This upright carries the left of a doll wardrobe; heights run from its foot and depths from its front edge. The top board lies on its upper end at 477 mm, with 3.2 mm holes at depths 35 and 145 and 4 mm holes, 6 deep, at 18 and 162. Two 9 mm shelves, up to 180 deep, butt against its inner face, centred at heights 48.5 and 129.5; their ends have 2 mm holes, 22 deep, at 28 and 144, and a 4 mm hole, 15 deep, at 86. A 9 mm plinth, flush in front, has 4 mm end holes, 15 deep, at heights 12 and 32. A 12 mm rail enters 4 mm at depth 92, height 424, bringing up to 20 N. A 3 mm back sheet slides in from above, front face at 172, lower edge at 49.5, reaching 3.5 mm in. An open door stops on the front edge with 540 N over about 340 mm. Indoor use by children; 10,000 a year.

Almost everything here is holes that must agree with other boards, so one routed panel suits it: 9 mm plywood, 180 x 477, turned over once for the screw holes in the outer face. A jig drills the upper end. Nine millimetres leaves 2.5 mm of wood each side of a 4 mm dowel in that end.

The shelves' holes suit 3 x 30 screws, countersunk from outside, and 4 x 20 dowels, which enter this face 6 mm. The rail's socket is 12.2 wide and 4.5 deep, room for glue and half a millimetre of length.

The back's groove is 3.6 wide and 4 deep, leaving 5 mm of board. It is open at the top so that the sheet can slide in, and its round lower end hides behind the bottom shelf. The upright edges have a 1 mm radius for hands and for the door that stops there. Varnish finishes it.

The model, in CadQuery:

```python
"""Left side. Inner face up, y upright, front edge at x = 0."""

import cadquery as cq

DEPTH = 180
BOARD = 9
SIDE_H = 477
PLINTH_H = 44
DRAWER_ROOM_H = 72
EASE = 1  # radius on the edges that a hand meets
BOTTOM_TOP = PLINTH_H + BOARD
FLOOR_Z = BOTTOM_TOP + DRAWER_ROOM_H
SHELF_MIDS = (PLINTH_H + BOARD / 2, FLOOR_Z + BOARD / 2)
SHEET = 3
GROOVE_W = 3.6
GROOVE_DEEP = 4
SHEET_PLAY = 0.5  # at each edge in a groove
BACK_Y = 172
BACK_GROOVE_Y = BACK_Y + SHEET / 2
BACK_Z = BOTTOM_TOP - GROOVE_DEEP + SHEET_PLAY
JOINT_SCREW_L = 30
CLEAR_D = 3.2
SINK_D = 6
PILOT_D = 2
PILOT_DEEP = JOINT_SCREW_L - BOARD + 1
DOWEL_D = 4
DOWEL_L = 20
DOWEL_IN_FACE = 6
DOWEL_IN_EDGE = DOWEL_L - DOWEL_IN_FACE + 1
SHELF_SCREW_YS = (28, 144)
SHELF_DOWEL_Y = BACK_Y / 2
TOP_SCREW_YS = (35, 145)
TOP_DOWEL_YS = (18, 162)  # they locate the top, and so the upper pivots
PLINTH_DOWEL_ZS = (12, 32)
RAIL_Y = 92  # midway between the shut doors and the back
RAIL_Z = 424
SOCKET_D, SOCKET_DEEP = 12.2, 4.5  # the rail is glued in
SIDE_SCREWS = [(y, z) for z in SHELF_MIDS for y in SHELF_SCREW_YS]
SHELF_DOWELS = [(SHELF_DOWEL_Y, z) for z in SHELF_MIDS]
PLINTH_DOWELS = [(BOARD / 2, z) for z in PLINTH_DOWEL_ZS]
MID = BOARD / 2


def edge_holes(ys, d, deep):
    return (
        cq.Workplane("XZ", origin=(0, SIDE_H, MID))
        .pushPoints([(y, 0) for y in ys])
        .circle(d / 2)
        .extrude(deep)
    )


def groove(start, end, z, deep, width=GROOVE_W):
    """A routed groove with round ends, between two centres."""
    (x, y0), (_, y1) = start, end
    return (
        cq.Workplane("XY", origin=(0, 0, z))
        .center(x, (y0 + y1) / 2)
        .slot2D(y1 - y0 + width, width, 90)
        .extrude(-deep)
    )


side = (
    cq.Workplane("XY")
    .box(DEPTH, SIDE_H, BOARD, centered=False)
    .edges("|Y")
    .fillet(EASE)
    .cut(groove((BACK_GROOVE_Y, BACK_Z), (BACK_GROOVE_Y, SIDE_H), BOARD, GROOVE_DEEP))
)

inner_face = cq.Workplane("XY", origin=(0, 0, BOARD))
side = (
    side.copyWorkplane(inner_face)
    .pushPoints([(RAIL_Y, RAIL_Z)])
    .hole(SOCKET_D, SOCKET_DEEP)
    .copyWorkplane(inner_face)
    .pushPoints(SHELF_DOWELS + PLINTH_DOWELS)
    .hole(DOWEL_D, DOWEL_IN_FACE)
)

# The outer face looks down, so its workplane has x along the board's height
side = (
    side.copyWorkplane(cq.Workplane("YX"))
    .pushPoints([(z, y) for y, z in SIDE_SCREWS])
    .cskHole(CLEAR_D, SINK_D, 90)
)

side = side.cut(edge_holes(TOP_DOWEL_YS, DOWEL_D, DOWEL_IN_EDGE))
side = side.cut(edge_holes(TOP_SCREW_YS, PILOT_D, PILOT_DEEP))

result = side
```
